- Upper or lower face of a flat bonded beam that carries a quadcopter at its middle. The two faces lie 4.7 mm apart on a rigid foam core.
- Datum: the beam's centre, with x along it.
- End fittings: backs at x = ±368 mm, 80 mm wide. Bolt sleeves of 6.35 mm at (±357, -30), (±357, 10), (±338, -10) and (±338, 30).
- Craft: eight equal sleeves at (±75, ±89.1) and (±89.1, ±75).
- The craft's hub plate lies level with the beam and must pass through it. It reaches x = ±60 at y = ±39, and y = ±90 at x = ±21 mm. Leads pass beside it.
- Load: 67 N at the middle, carried by pivots at x = ±413 mm.
- The rotors swing the beam, so mass counts. 20 a year, indoors.

In a sandwich the skins take the bending, so thin sheet is enough: aluminium 5052-H32, 0.61 mm, laser cut flat with all its holes in one go.

The skin is 726 mm long, which leaves 5 mm to the back of each end fitting, and 100 mm wide at the ends. It widens to 290 mm at the middle to surround the craft's outer sleeves. A six-sided window, 178 by about 216 mm, clears the hub plate and leads; its corners have 25 mm radii.

Two slots of 194 x 50 mm save about 30 g a skin. Beside them two 25 mm strips remain. At the slot's inner end the moment is 33.5 x 0.282 = 9.4 N m, which gives 9,400 / (50 x 0.61 x 5.31) = 58 MPa, about a third of yield.

Sixteen 6.6 mm holes fit the sleeves with room for epoxy.

The part in CadQuery (millimetres):

```python
"""Beam skin."""

import math
import cadquery as cq

SIDES = (1, -1)
SKIN = 0.61
SLEEVE_HOLE = 6.6
BEAM_L = 726
BEAM_W = 100
BEAM_SHOULDER, BEAM_APEX, BEAM_SHOULDER_R, BEAM_APEX_R = 138, 157, 25, 45
BEAM_HOLE_X, BEAM_HOLE_Y, BEAM_HOLE_APEX, BEAM_HOLE_R = 89, 45, 115, 25
BEAM_SLOT_L, BEAM_SLOT_W, BEAM_SLOT_R, BEAM_SLOT_AT = 194, 50, 10, 228
HANGER_AT = 368
ANGLE_HOLES = [(x, y) for x in (-11, -30) for y in (-30, -10, 10, 30)]  # from the angle's back
ANGLE_BOLTS = [ANGLE_HOLES[k] for k in (0, 2, 5, 7)]  # every other hole is used
ARM_ANGLES = (45, 135, 225, 315)  # the quadcopter's four arms, from x
CRAFT_SCREWS = [(116, s * 10) for s in SIDES]


def turned(x, y, angle):
    """The point (x, y) turned about the origin."""
    c, s = math.cos(math.radians(angle)), math.sin(math.radians(angle))
    return x * c - y * s, x * s + y * c


BEAM_BOLTS = [(s * (HANGER_AT + x), y) for s in SIDES for x, y in ANGLE_BOLTS]
BEAM_CRAFT_HOLES = [turned(x, y, a) for a in ARM_ANGLES for x, y in CRAFT_SCREWS]
thickness = SKIN

half = [(BEAM_L / 2, BEAM_W / 2), (BEAM_SHOULDER, BEAM_W / 2), (0, BEAM_APEX), (-BEAM_SHOULDER, BEAM_W / 2), (-BEAM_L / 2, BEAM_W / 2)]
hole = [(BEAM_HOLE_X, BEAM_HOLE_Y), (0, BEAM_HOLE_APEX), (-BEAM_HOLE_X, BEAM_HOLE_Y)]

layer = cq.Workplane("XY").polyline(half + [(-x, -y) for x, y in half]).close().extrude(thickness)
for x, radius in ((0, BEAM_APEX_R), (BEAM_SHOULDER, BEAM_SHOULDER_R)):
    layer = layer.edges("|Z").filter(lambda e: abs(abs(e.Center().x) - x) < 0.01).fillet(radius)

window = (
    cq.Workplane("XY")
    .polyline(hole + [(-x, -y) for x, y in hole])
    .close()
    .extrude(thickness)
    .edges("|Z")
    .fillet(BEAM_HOLE_R)
)
slots = (
    cq.Workplane("XY")
    .rarray(2 * BEAM_SLOT_AT, 1, 2, 1)
    .rect(BEAM_SLOT_L, BEAM_SLOT_W)
    .extrude(thickness)
    .edges("|Z")
    .fillet(BEAM_SLOT_R)
)

result = (
    layer.cut(window)
    .cut(slots)
    .faces(">Z")
    .workplane(origin=(0, 0, 0))
    .pushPoints(BEAM_BOLTS + BEAM_CRAFT_HOLES)
    .hole(SLEEVE_HOLE)
)
```
